Please design the main shell of a battery box for an outdoor tracked robot: its bottom and its two end walls. Two flat sheets, 236 mm apart inside, will close the long sides.

The box stands in a tray that measures 421 mm inside lengthwise, and it holds 17 kg of cells. Datum is the underside of the bottom and the middle of the box. The lid's top lies at 198 mm, and its skirts hang inside the walls. At one end two M4 screws pass through the wall into the lid, at 188 mm height and 70 mm either side of the middle. At the other end the last 45 mm of the box step down for the power plugs: a shelf 57 mm wide, which reaches in under the lid, with its top at 167 mm, meets the inside of the end wall and is sealed along it.

It gets rain, mud and the hose, and people carry it by hand. 200 a year.

Four walls nearly 200 mm high round a 236 mm wide bottom would leave hardly any room for the brake's tool at the last folds. Two end walls 415 mm apart stand clear of it, so this piece is a plain U and the side sheets are welded on.

I use 1.5 mm stainless 304, laser-cut and bent, so scratches from the tray and from carrying don't rust. At 415 mm outside it has 3 mm of play at each end of the tray. In the machine the tray carries the bottom. When the box is carried by hand, 17 kg over the 236 mm span make only about 45 MPa, so the sheet needn't be thicker.

One wall rises to the full 198 mm and has two 4.8 mm holes for the lid's screws. The other stops at 170 mm, 3 mm above the shelf, and the seam at the foot of that lip is filled with sealant. Left whole, this lip and the side sheets, which are as high there, would keep water standing 3 mm deep on the shelf, round the power plugs and against the foot of the lid. So the lip has two notches 20 mm wide, 40 mm either side of the middle, cut down to the shelf's top at 167 mm, and the water runs out through them. The open edges are broken by 0.3 mm for the hands that carry the box.

The model, in CadQuery:

```python
"""Battery case. Bottom and both ends; it is too deep to be folded on all four sides."""

import cadquery as cq

SIDES = (-1, 1)  # the two ways along an axis
EDGE_BREAK = 0.3  # brushed onto the open edges of sheet that is too long for the tumbler
CASE_L, CASE_W, CASE_H, CASE_T = 239, 415, 198, 1.5
STEP_H = 170
SHELF_DROP = 3
SHELF_Z = STEP_H - SHELF_DROP  # the shelf's top
DRAIN_X, DRAIN_W = 40, 20  # notches in the lip, from the middle: they let water off the shelf
CASE_SCREW_Z = 188
CASE_SCREWS = (-70, 70)
INNER_L = CASE_L - 2 * CASE_T
BEND = 2 * CASE_T  # outer radius


def cut_edges(sheet, t):
    """The edges round the cut faces of sheet, which are one thickness wide."""
    return (
        sheet.faces()
        .filter(lambda face: 2 * face.Area() < t * face.outerWire().Length())
        .edges()
        .filter(lambda edge: edge.Length() > t + 0.1)
    )


case = (
    cq.Workplane("YZ")
    .moveTo(-CASE_W / 2, STEP_H)
    .lineTo(-CASE_W / 2, BEND)
    .tangentArcPoint((BEND, -BEND))
    .lineTo(CASE_W / 2 - BEND, 0)
    .tangentArcPoint((BEND, BEND))
    .lineTo(CASE_W / 2, CASE_H)
    .lineTo(CASE_W / 2 - CASE_T, CASE_H)
    .lineTo(CASE_W / 2 - CASE_T, BEND)
    .tangentArcPoint((-CASE_T, -CASE_T))
    .lineTo(-CASE_W / 2 + BEND, CASE_T)
    .tangentArcPoint((-CASE_T, CASE_T))
    .lineTo(-CASE_W / 2 + CASE_T, STEP_H)
    .close()
    .extrude(INNER_L / 2, both=True)
)

drains = (
    cq.Workplane("XY", origin=(0, -CASE_W / 2, SHELF_Z))
    .pushPoints([(way * DRAIN_X, 0) for way in SIDES])
    .rect(DRAIN_W, 4 * CASE_T)
    .extrude(CASE_H)
)
case = case.cut(drains)

case = cut_edges(case, CASE_T).chamfer(EDGE_BREAK)

screw_holes = (
    cq.Workplane("XZ", origin=(0, CASE_W / 2, CASE_SCREW_Z))
    .pushPoints([(x, 0) for x in CASE_SCREWS])
    .circle(2.4)
    .extrude(CASE_T)
)
result = case.cut(screw_holes)
```
